Work fixtures on a potting machine's moving table need something fixed to butt against. Each stop has one M4 thread in the 8 mm table, midway between two locating strips whose ends are 100 mm apart. A fixture can push sideways with 100 N when the table stops. The dispensing nozzle may pass over the stop with its tip only 17 mm above the table, so nothing may reach that height. Resin drips are wiped off with solvent. Two a machine makes 240 a year.

The smallest thing that works is a piece of flat bar with one hole: 6061-T6, 20 mm wide and 10 mm thick, sawn 16 mm long, drilled 4.5 mm through the middle and anodised. All its faces are flat, so drips wipe off.

Height is the real limit. The block is 10 mm and an M4 cap-screw head adds 4, so the nozzle passes with 3 mm to spare.

A single screw holds by friction. At about 3 kN of preload and a friction coefficient of 0.15 it resists 450 N, against the fixture's 100 N. One screw does not fix the block's angle, so the fitter squares it to the fixture while tightening.

The part in FreeCAD (millimetres):

```python
"""Stop block."""

import FreeCAD as App
import Part
from FreeCAD import Vector

CLEAR = {2.5: 2.9, 3: 3.4, 4: 4.5, 5: 5.5, 6: 6.6, 8: 9}  # ISO 273 medium
STRIP_W = 20
STOP_L = 16
STOP_T = 10

block = Part.makeBox(STOP_L, STRIP_W, STOP_T, Vector(-STOP_L / 2, -STRIP_W / 2, 0))
hole = Part.makeCylinder(CLEAR[4] / 2, STOP_T)

result = block.cut(hole)
Part.show(result)
```
